An android's lower lip is moved by three micro servos that ride inside the jaw. Design the carrier for servos, lip levers and lower teeth.

Head datum, mm: x right, y up, z forward.

- Rests on jaw ribs at y = −76; 2.2 screws from above at (x, z) = (±27.5, 127) and (±23, 141).
- Teeth stand on y = −71; 2.2 screws at (±23, 149).
- Servos enter from below, lugs against y = −76, outputs at x = −13, 0, 13, z = 134.5. Case: 6 behind the output to 17 ahead, 12 wide. Lug holes: 8.5 behind, 19.5 ahead. A fixed lead sticks out behind, needing 3.7 × 3.2.
- Three levers, hubs 4.4 wide at x = −8, 0, 8, rock on one 2 × 35 pin at y = −77, z = 162.
- Loads: 35 N bite down on the teeth; 62 N along z from a stalled servo's link.
- Jaw wall: stay within x = ±33.
- 30 a year.

Servos, lever pin and teeth must keep their places to one another, so one piece carries all three and leaves the jaw with four screws. It is a plate 5 mm thick, as the jaw ribs and the teeth ask, 62 mm wide at the back and 38 mm at the front.

The servos stand 13 mm apart, so their windows merge into one opening 39 mm wide. Three notches behind it pass the fixed leads. The rear lug screws fall in those notches, so they go on into a nut strip on top; the front ones bite into 1.7 mm pilot holes.

Four ears reach forward to the pin. The inner two are 3 mm thick and the outer two 7 mm, with 0.3 mm beside each lever's hub. 

Ears, notches and windows in one piece at 30 a year suit printing in tough resin, servo seats up. The pin's holes are reamed to 2.03 mm from both ends in one jig, so that they line up.

The model, in build123d:

```python
"""Jaw bank."""

import math
from build123d import *

CASE_X = (-6, 17)
LUG_HOLES = (-8.5, 19.5)
SERVO_PITCH = 13
LEAD_WAY = (3.7, 3.2)
PILOT_SMALL = 1.7
PIN_SEAT = 2.03
FLOOR_Y = -38
LIP_SERVO_Z, JAW_BANK_Y, JAW_BANK_Z, JAW_BANK_THICK = 117.5, -76, 134.5, 5
JAW_BANK_SCREWS = [(27.5, 127), (23, 141)]
LIP_PIN_Z, LIP_PIN, LIP_X, LIP_HUB = 162, 35, 8, 4.4
LIPS = {"upper": (-38, -45.5, -42, (-51.5, -49)), "lower": (-77, -86.5, -76, (-66, -69))}  # y of pivot, tail, elbow, and of the middle and the outer pads
TEETH_SCREW_Z = 149
TEETH_SCREW_X = {"upper": 20, "lower": 23}
X, Y, Z = Vector(1, 0, 0), Vector(0, 1, 0), Vector(0, 0, 1)
CUT = Mode.SUBTRACT


def corners(size, at=(0, 0)):
    return [(at[0] + a * size[0] / 2, at[1] + b * size[1] / 2) for a, b in ((-1, -1), (1, -1), (1, 1), (-1, 1))]


def paired(points):
    """Points and their mirror images, in order round an outline."""
    return list(points) + [(-u, v) for u, v in reversed(points)]


def outline(points, radius=0, sharp=()):
    """A polygon with rounded corners, but for those listed as sharp."""
    face = Face(Wire.make_polygon(points))
    face = face if face.normal_at().Z > 0 else Face(Wire.make_polygon(points[::-1]))
    return face.fillet_2d(radius, [v for v in face.vertices() if all(math.dist((v.X, v.Y), p) > 0.01 for p in sharp)]) if radius else face


def disc(u, v, d):
    return Face(Wire.make_circle(d / 2, Plane((u, v, 0))))


def lever(*eyes):
    """The outline round a row of circles (u, v, radius)."""
    faces = []
    for (u0, v0, r0), (u1, v1, r1) in zip(eyes, eyes[1:]):
        along, lean = math.atan2(v1 - v0, u1 - u0), math.acos((r0 - r1) / math.hypot(u1 - u0, v1 - v0))
        a = [(u0 + r0 * math.cos(along + t), v0 + r0 * math.sin(along + t)) for t in (lean, math.pi, -lean)]
        b = [(u1 + r1 * math.cos(along + t), v1 + r1 * math.sin(along + t)) for t in (-lean, 0, lean)]
        faces.append(Face(Wire([Edge.make_three_point_arc(*a), Edge.make_line(a[2], b[0]), Edge.make_three_point_arc(*b), Edge.make_line(b[2], a[0])])))
    return joined(*faces)


def joined(first, *others):
    return first.fuse(*others).face() if others else first


def prism(face, axis, start, end, mode=Mode.ADD):
    """Extrudes a sketch along x (drawn in y, z), y (in x, z) or z (in x, y)."""
    plane, way = {"x": (Plane.YZ, X), "y": (Plane.XZ, Y), "z": (Plane.XY, Z)}[axis]
    return extrude(Pos(way * start) * (plane * face), end - start, dir=way, mode=mode)


def block(xs, ys, zs, mode=Mode.ADD):
    return prism(outline([(xs[0], ys[0]), (xs[1], ys[0]), (xs[1], ys[1]), (xs[0], ys[1])]), "z", *zs, mode)


def bosses(points, d, axis, start, end, mode=Mode.ADD):
    for point in points:
        prism(disc(*point, d), axis, start, end, mode)


def holes(points, d, axis, start, end):
    bosses(points, d, axis, start, end, CUT)


def turned(profile, place=Location(), mode=Mode.ADD):
    """Revolves a profile of (diameter, z) about z."""
    face = place * (Plane.XZ * outline([(d / 2, z) for d, z in profile]))
    return revolve(face, Axis.Z.located(place), mode=mode)


def peg(place, d, start, end, mode=Mode.ADD):
    return turned([(0, start), (d, start), (d, end), (0, end)], place, mode)


def frame_at(origin, z_dir, x_dir=None):
    return Plane(origin=origin, x_dir=x_dir, z_dir=z_dir).location


def lip_ears(y, root):
    """Four ears that carry a lip pin between and beside its three paddles."""
    room = LIP_HUB / 2 + 0.3
    for side in (-1, 1):
        for x0, x1 in ((room, LIP_X - room), (LIP_X + room, LIP_PIN / 2)):
            prism(lever((root, LIP_PIN_Z - 6, 1.9), (y, LIP_PIN_Z, 2.8)), "x", side * x0, side * x1)
    holes([(y, LIP_PIN_Z)], PIN_SEAT, "x", -20, 20)


def servo_window(place, start, end, wide=SERVO_PITCH):
    extrude(place * Pos(0, 0, start) * outline(corners((CASE_X[1] - CASE_X[0] + 0.5, wide), (sum(CASE_X) / 2, 0))), end - start, mode=CUT)


def lead_notch(place, start, end):
    """Passes a servo's fixed lead as its case goes through the window."""
    extrude(place * Pos(CASE_X[0], 0, start) * outline(corners((2 * LEAD_WAY[0], LEAD_WAY[1])), 0.6), end - start, mode=CUT)


def servo_seats(places, start, end, wide=SERVO_PITCH, pilots=LUG_HOLES):
    """Windows and pilot holes for small servos."""
    for place in places:
        servo_window(place, start, end, wide)
        for x in pilots:
            peg(place * Pos(x, 0), PILOT_SMALL, start, end, CUT)


def lip_servo(lip, side):
    if lip == "upper":
        return frame_at((side * SERVO_PITCH, FLOOR_Y, LIP_SERVO_Z), -Y, -Z)
    return frame_at((side * SERVO_PITCH, JAW_BANK_Y, JAW_BANK_Z), -Y, Z)


top = JAW_BANK_Y + JAW_BANK_THICK
with BuildPart() as part:
    prism(outline(paired([(31, 123), (31, 131), (26.5, 136), (25.5, 151), (19, 158.5)]), 1.5), "y", JAW_BANK_Y, top)
    lip_ears(LIPS["lower"][0], top - 2.5)
    block((-20, 20), (JAW_BANK_Y - 4, JAW_BANK_Y), (150, 156.5), CUT)
    for side in (-1, 0, 1):  # the rear screws stand in the leads' notches, and go into a nut strip
        servo_seats([lip_servo("lower", side)], -JAW_BANK_THICK, 0, pilots=LUG_HOLES[1:])
        lead_notch(lip_servo("lower", side), -JAW_BANK_THICK, 0)
    holes(paired(JAW_BANK_SCREWS), 2.4, "y", JAW_BANK_Y, top)
    holes(paired([(TEETH_SCREW_X["lower"], TEETH_SCREW_Z)]), PILOT_SMALL, "y", JAW_BANK_Y, top)

result = part.part
```
